At the inlet end of a screw compressor the bearing bores are wider than the rotors' roots, so a flute that has just closed would leak into them. This part blocks that path.

Datum: joint face x = 0, cover on the negative side; angles run from +y towards +z.
- Male axis y 42, z 154: root 73 mm, bearing bore 80, shaft 50. Cover the ring between root and bore from 165° to 220°.
- Female axis y -42, z 154: root 47.8, bore 52, shaft 31. Cover from -80° to 25°.
- Rotor ends turn at x = 0.2; nothing may stand past x = 0.
- Bearing circlips begin at x = -5.
- Above z 124 stay within the tangents round circles of 46 mm radius about the male axis and 32 about the female: an air port lies outside.
- Below, keep within the like tangents for 81 and 57 mm; the solid cover there can be cut to suit.
- Up to 1 bar across it, oily air. 3,000 a year.

A flat plate let into the cover closes both leaks at once. Two round bites clear the shafts: 71 mm about the male axis and 46 mm about the female. Each lies about 1 mm inside the rotor's root, so the flute's end always runs over metal.

There are 5 mm between joint face and circlips. The plate is 3.75 mm thick, which keeps it clear of them and leaves depth for countersunk heads. It reaches down to z = 93, where the cover is solid, and takes two M4 countersunk screws there. Nothing then stands up towards the rotors.

Pressure pushes the plate into the cover, so the screws only hold it in place and S235 is enough. The outline is laser cut and both faces are ground, because the gap to the turning rotors depends on thickness and flatness.

CAD program (OpenSCAD, mm):

```openscad
// Inlet plate. Here x = 0 is its back, which lies on the floor of a recess 3.8 deep in the cover:
// the brief's x = -3.8. The countersunk face looks to the rotors, 0.05 below the joint face.

$fn = 96;

M4_CLEAR = 4.5;
M4_SINK = 9;
AXIS_Z = 154;
CENTRES = 84;
MALE = [CENTRES / 2, AXIS_Z];  // y, z
FEMALE = [-CENTRES / 2, AXIS_Z];
INLET_PLATE = [[-26, 93], [8, 93], [16, 126], [16, 166], [-40, 166], [-40, 124]];
INLET_PLATE_R = 6;
INLET_PLATE_T = 3.75;
INLET_PLATE_BITES = [[MALE, 71], [FEMALE, 46]];  // the bites lie just under the rotors' roots
INLET_PLATE_SCREWS = [[-18, 102], [0, 101]];
eps = 0.01;

// Stands its children square to the rotors at x; their own axes are y and z.
module across(x) {
    translate([x, 0, 0]) rotate([90, 0, 90]) children();
}

module rounded(points, radius) {
    offset(r = radius) offset(delta = -radius) polygon(points);
}

module inlet_plate_blank() {
    difference() {
        rounded(INLET_PLATE, INLET_PLATE_R);
        for (bite = INLET_PLATE_BITES)
            translate(bite[0]) circle(d = bite[1], $fn = 192);
    }
}

// Countersunk M4 clearance hole, down from z = 0 through the plate.
module screw_hole() {
    sink = (M4_SINK - M4_CLEAR) / 2;  // 90 degree countersink
    translate([0, 0, -INLET_PLATE_T - eps])
        cylinder(d = M4_CLEAR, h = INLET_PLATE_T + 2 * eps);
    translate([0, 0, -sink])
        cylinder(r1 = M4_CLEAR / 2, r2 = M4_SINK / 2 + eps, h = sink + eps);
}

difference() {
    across(0) linear_extrude(INLET_PLATE_T) inlet_plate_blank();
    across(INLET_PLATE_T)
        for (at = INLET_PLATE_SCREWS)
            translate(at) screw_hole();
}
```
